Conductor that carries the moving contact of a vacuum interrupter out through its bellows.

- Datum: the shoulder on which the contact sits. The contact has a recess of 20 diameter, 3 deep, and is brazed on.
- The bellows' end plate, bore 28, is brazed on a seat that faces away from the contact, 23.5 from the datum.
- A guide bush, bore 28.2, surrounds the stem from 90 to 126 when open. Its key, 5.8 wide, reaches to 12.4 from the axis and must stop all twisting.
- A current clamp, bore 28, grips from 144 to 169.5.
- An M12 rod screws 23 deep into the outer end.
- Stroke 11 towards the contact; 2,800 N of thrust.
- 1,250 A continuous, 25 kA for 4 s.
- Its inner end lives in high vacuum and passes a brazing furnace.
- 3,000 a year.

Vacuum, brazing heat and current all point to oxygen-free copper. It is turned from bar.

A spigot 19.94 across and 3 long centres the contact and leaves a gap for braze. Behind it the shank is 28, then a collar of 40, 6 thick, whose far side is the seat for the bellows' plate. The collar's near edge and root have 2 mm radii.

From there to the end, at 169.5, the shank is 27.94 and slides into plate, bush and clamp. A keyway 6 wide and 2 deep runs out through the end, so the bush can be slipped on and the stem can make its stroke.

The M12 thread is 28 deep, 5 more than the rod needs. Just below the clamp, thread and keyway leave about 490 mm². That is 2.6 A/mm² continuously, and about 60 K of heating in the 4 s fault. The thrust gives only 6 MPa there, which suits copper softened by the furnace.

The model, in CadQuery:

```python
"""Moving stem. z = 0 lies in the middle of the open contact gap, 17.5 before the shoulder that is the brief's datum; z points to the outer end."""

import cadquery as cq

O = (0, 0)
PLAY = 0.06  # running fit, off the shaft
PITCHES = {3: 0.5, 4: 0.7, 5: 0.8, 6: 1, 8: 1.25, 10: 1.5, 12: 1.75, 16: 2, 20: 2.5}  # ISO 261, coarse
TAP_DRILL = {3: 2.5, 4: 3.3, 5: 4.2, 6: 5, 8: 6.8, 10: 8.5, 12: 10.2, 16: 14, 20: 17.5}
POINT, TAP_RUN_OUT = 0.3, 2  # a drill's point, in diameters; the plain hole under a blind thread, in pitches
BOTTLE_Z = 437
GAP = 11
STEM_D, COLLAR_D, COLLAR_END, SPIGOT = 28, 40, 41, (20, 3)
CONTACT_T = 12
STEM_THREADS = {"fixed": (16, 38), "moving": (12, 28)}  # thread, depth
CONTACT_BACK = GAP / 2 + CONTACT_T
STEM_KEY, KEYWAY_FROM = (6, 2), 100  # against twisting the bellows
STEM_TOP = 624


def turned(points):
    """A round piece about z from half its section (radius, height)."""
    return cq.Workplane("XZ").polyline(points).close().revolve(360, (0, 0, 0), (0, 1, 0))


def steps(start, *lands):
    """Half the section of a stepped piece; each land is (diameter, the height at which it ends)."""
    points = [(0, start)]
    for d, end in lands:
        points += [(d / 2, points[-1][1]), (d / 2, end)]
    return points + [(0, points[-1][1])]


def tapped_hole(d, deep):
    """A blind thread from z = 0 downward, with the tap drill's run-out and point."""
    core, floor = TAP_DRILL[d], -deep - TAP_RUN_OUT * PITCHES[d]
    return turned([O, (d / 2, 0), (d / 2, -deep), (core / 2, -deep), (core / 2, floor), (0, floor - POINT * core)])


def stem(end, thread, deep):
    """Spigot and shank leave a gap for the braze."""
    return (
        turned(steps(CONTACT_BACK - SPIGOT[1], (SPIGOT[0] - PLAY, CONTACT_BACK), (STEM_D, COLLAR_END - 6), (COLLAR_D, COLLAR_END), (STEM_D - PLAY, end)))
        .faces("<Z or >Z").edges().chamfer(0.5)
        .edges("%CIRCLE").filter(lambda e: abs(e.Center().z - (COLLAR_END - 6)) < 0.005).fillet(2)
        .cut(tapped_hole(thread, deep).translate((0, 0, end)))
    )


end = STEM_TOP - BOTTLE_Z
keyway = (
    cq.Workplane("XZ", origin=(0, STEM_D / 2, 0))
    .center(0, (KEYWAY_FROM + end) / 2)
    .slot2D(end - KEYWAY_FROM + STEM_KEY[0], STEM_KEY[0], 90)
    .extrude(STEM_KEY[1])
)

result = stem(end, *STEM_THREADS["moving"]).cut(keyway)
```
